- End cap for a drone's slide-in battery. It closes the tail and locks the battery, and one thumb must release it.
- Datum: rear end of the battery case, at its underside; forward and up are positive.
- Case: 24.6 wide, 12.6 high, its upright edges rounded by 1.2. Its sides and end lean in by 1° above and below a seam 5.5 up. The cap is joined to it for good.
- The body's tail wall starts 1.2 ahead. A moulding mark on it, up to 14.2 high, should be hidden.
- Below the case the body has an opening 14.6 wide. Its floor has a round notch for the thumb, reaching 8.2 ahead. Its catch is 8 wide, top at −4.8, front face 12.15 ahead.
- A rib under the case, down to −2.7 and reaching 11.4 ahead, limits how far a latch can be lifted.
- A label, 16 × 2.6, must be readable from above and behind.
- Changed at every flight; 1 m drops. 200,000 a year.

A separate spring or slider would add parts, so the latch is a tongue moulded in one with the cap, in ABS.

The tongue is about 0.7 mm thick and 12 wide. It runs forward under the case, and its barb overlaps the catch by 0.5 mm. Sliding in bends some 11 mm of it by that amount: 1.5 × 0.7 × 0.5 / 11.1² = 0.4 % strain. The thumb presses nearer to the root, some 2.8 mm from it, and strains it more: 3 × 0.7 × 0.5 / (2.8 × (3 × 11.1 − 2.8)) = 1.2 % on a rigid root, where ABS bent often should stay near 1 %. A tongue 1.1 thick would reach 1.9 %. The rib under the case stops the thumb too late: its front end, 10.3 from the root, leaves 1.3 of lift, which allows 3 × 0.7 × 1.3 / (2.8 × (3 × 10.3 − 2.8)) = 3.5 %. The real root gives a little and lowers these figures, but cannot be counted on for so much. The case's designer is therefore asked to lower the rib by 0.7, to −3.4, before the mould is made. That leaves 0.6 of lift at the rib, where release takes 0.46, and holds the strain to 3 × 0.7 × 0.6 / (2.8 × (3 × 10.3 − 2.8)) = 1.6 %. This is still above 1 %, so latch life is also to be tested before the mould is made. The rib is not part of the model below. Three small ridges give the thumb grip.

The cap fits over the case's end by 1.1 mm. The case's rounded edges take up that length, so the gap at each side widens from about 0.05 to 1.25 and gives the cement no useful lap. The flat of the end holds the cap instead: 22.2 × 12.6 = 280 mm². Its lean leaves gaps of up to 0.12, so the cement must be a gap-filling one. The cap is 26.7 wide and rises to 20.5, well past the mark. A 45° bevel along its top edge takes the label.

The mould opens along the tongue. Barb and ridges lie across that direction, so one slide from below forms them. The tongue ends inside the 1.0 thick floor, 0.3 below its top, so the core draws forward freely. The end of a tongue 1.1 thick would stand 0.1 above the floor and stop 0.6 short of the rear wall, which would catch the core.

The part in CadQuery (millimetres):

```python
"""Battery cap. +y is forward and +z up; the brief's datum lies at y = -46.7, z = 13.5."""

from math import radians, tan
import cadquery as cq

WALL = 1.0
DRAFT = 1.0
PLAY = 0.1
TAIL_Y = -45.5
PACK_W = 24.6
PACK_LOW = 13.5
CAP_BACK, CAP_TOP, CAP_BEVEL = -47.7, 34, 1.9
LATCH_W, LATCH_Z, LATCH_Y, LATCH_BARB = 13.6, 8.8, -34.5, 0.6

PACK_BACK, CAP_FRONT = CAP_BACK + WALL, TAIL_Y - PLAY

front, w = CAP_FRONT, PACK_W / 2 + WALL + 0.05


def outline(plane, inset=0):
    """The cap seen from the front, moved inward by inset."""
    x0, x1 = LATCH_W / 2 - inset, w - inset
    z0, z1, z2 = LATCH_Z + 0.2 + inset, PACK_LOW - WALL - 0.05 + inset, CAP_TOP - inset
    r0, r1, r2 = (max(r - inset, 0.2) for r in (0.3, 0.6, 1.5))
    return (
        plane.moveTo(r0 - x0, z0)
        .lineTo(x0 - r0, z0)
        .tangentArcPoint((x0, z0 + r0), relative=False)
        .lineTo(x0, z1)
        .lineTo(x1 - r1, z1)
        .tangentArcPoint((x1, z1 + r1), relative=False)
        .lineTo(x1, z2 - r2)
        .tangentArcPoint((x1 - r2, z2), relative=False)
        .lineTo(r2 - x1, z2)
        .tangentArcPoint((-x1, z2 - r2), relative=False)
        .lineTo(-x1, z1 + r1)
        .tangentArcPoint((r1 - x1, z1), relative=False)
        .lineTo(-x0, z1)
        .lineTo(-x0, z0 + r0)
        .tangentArcPoint((r0 - x0, z0), relative=False)
        .close()
    )


def bevel(d):
    """The wedge above the sloping top edge, lowered by d."""
    return (
        cq.Workplane("YZ")
        .polyline([
            (CAP_BACK - 1, CAP_TOP - CAP_BEVEL - 1 - d),
            (front + 1, CAP_TOP + front + 1 - CAP_BACK - CAP_BEVEL - d),
            (CAP_BACK - 1, CAP_TOP + 5),
        ])
        .close()
        .extrude(20, both=True)
    )


tongue = [(front - 0.5, LATCH_Z + 0.2), (LATCH_Y, LATCH_Z), (LATCH_Y, LATCH_Z - LATCH_BARB), (LATCH_Y + 0.4, LATCH_Z - LATCH_BARB), (LATCH_Y + 2, LATCH_Z + 0.2), (LATCH_Y + 2, LATCH_Z + 0.65),
          (front - 0.5, LATCH_Z + 0.9)]  # 0.7 thick; it ends inside the floor, clear of the core

room = (
    outline(cq.Workplane("XZ", origin=(0, front, 0)), WALL)
    .extrude(front - PACK_BACK)
    .cut(bevel(1.4))
)

latch_sides = (
    cq.Workplane("ZX", origin=(0, front - 1, LATCH_Z))
    .rect(6, LATCH_W - 1.4)
    .extrude(LATCH_Y + 3 - (front - 1), taper=DRAFT)
)
latch = cq.Workplane("YZ").polyline(tongue).close().extrude(LATCH_W, both=True).intersect(latch_sides)
for y, rib_w in ((-44.4, 9), (-42.8, 8), (-41.2, 6)):  # thumb grip
    latch = latch.union(
        cq.Workplane("YX", origin=(0, y, LATCH_Z + 0.4)).rect(0.8, rib_w).extrude(0.45, taper=25)
    )

depth = front - CAP_BACK
face = outline(cq.Workplane("XZ", origin=(0, front, 0)))
cap = (
    outline(face.workplane(offset=depth), depth * tan(radians(DRAFT)))
    .loft(ruled=True)
    .cut(room)
    .cut(bevel(0))
    .union(latch)
)

result = cap
```
